- Holds up the long foam nose of a toy aircraft when it stands or lands.
- Datum: a level foam seat in the nose, 14.3 mm above the floor. The foot must reach the floor.
- The seat lies in a recess 9.2 mm wide and 8.8 mm long. A round hole goes up from it, 4.8 mm across at the mouth, 6.5 mm deep, narrowing by 1° a side. The hole is 0.3 mm ahead of the recess's centre.
- Landing load: up to 5 N upward, about what the nose itself can bear. The foam dents under small hard faces.
- Low mass, as it sits far from the balance point.
- Made 100,000 times a year; used on floors and dry ground.

The foam is the weak partner, so the load has to be spread. A flange of 9 x 8 mm bears on the seat with about 53 mm² round the hole: 5 N / 53 mm² = 0.09 MPa. A bare 4.7 mm peg pushing on the end of its hole would press about three times as hard.

Above the flange a 6 mm spigot goes into the hole with glue and keeps the leg upright. Below the seat the leg runs 14.3 mm to the floor and ends in a 2 mm radius, which slides over carpet instead of catching.

It is injection moulded in ABS, which is stiff and glues well. A tapered core, 2.4 mm across at its mouth, runs down from the spigot and stops 2 mm short of the foot's end. It saves weight and leaves a wall of about 1.2 mm, so the thick peg doesn't sink. The mould parts at the flange.

The model, in FreeCAD:

```python
"""Nose leg. z = 0 is the face of the flange that bears on the nose."""

import math
import FreeCAD as App
import Part
from FreeCAD import Vector

DRAFT = 1  # degrees, on moulded walls
LEAST_DRAFT = 0.6  # on the long leg below the seat, and in its core
LEAD_IN = 0.3
LEG_D, LEG_TIP_R = 4.7, 2
LEG_SEAT_Z = 14.3
LEG_FLANGE = (9, 8, 1.2)
LEG_SPIGOT_L = 6
LEG_CORE_D, LEG_CORE_FLOOR = 2.4, 2


def lean(height, angle=DRAFT):
    """How far a wall with that draft moves over its height."""
    return height * math.tan(math.radians(angle))


r, core, depth = LEG_D / 2, LEG_CORE_D / 2, LEG_SPIGOT_L + LEG_SEAT_Z - LEG_CORE_FLOOR

# Rounded tip, tangent to the end face and to the drafted wall
tip_x = r - lean(LEG_SEAT_Z, LEAST_DRAFT) - lean(LEG_TIP_R, (90 - LEAST_DRAFT) / 2)
tip_centre = Vector(tip_x, 0, LEG_TIP_R - LEG_SEAT_Z)
tip_start, tip_mid, tip_end = [
    tip_centre + Vector(math.cos(a), 0, -math.sin(a)) * LEG_TIP_R
    for a in (math.radians(d) for d in (90, (90 + LEAST_DRAFT) / 2, LEAST_DRAFT))
]
tip = Part.Arc(tip_start, tip_mid, tip_end).toShape()

# Lead-in, measured along the drafted wall and along the top
top_r = r - lean(LEG_SPIGOT_L)
draft = math.radians(DRAFT)
outline = Part.makePolygon([
    tip_end,
    Vector(r, 0, 0),
    Vector(top_r + LEAD_IN * math.sin(draft), 0, LEG_SPIGOT_L - LEAD_IN * math.cos(draft)),
    Vector(top_r - LEAD_IN, 0, LEG_SPIGOT_L),
    Vector(0, 0, LEG_SPIGOT_L),
    Vector(0, 0, -LEG_SEAT_Z),
    tip_start,
])
profile = Part.Face(Part.Wire([tip] + outline.Edges))
leg = profile.revolve(Vector(0, 0, 0), Vector(0, 0, 1), 360)

length, width, thickness = LEG_FLANGE
flange = Part.makeBox(length, width, thickness, Vector(-length / 2, -width / 2, -thickness))
corners = [e for e in flange.Edges if e.BoundBox.ZLength > thickness / 2]
flange = flange.makeFillet(1, corners)
leg = leg.fuse(flange).removeSplitter()

leg = leg.cut(Part.makeCone(core - lean(depth, LEAST_DRAFT), core, depth, Vector(0, 0, LEG_SPIGOT_L - depth)))

result = leg
Part.show(result)
```
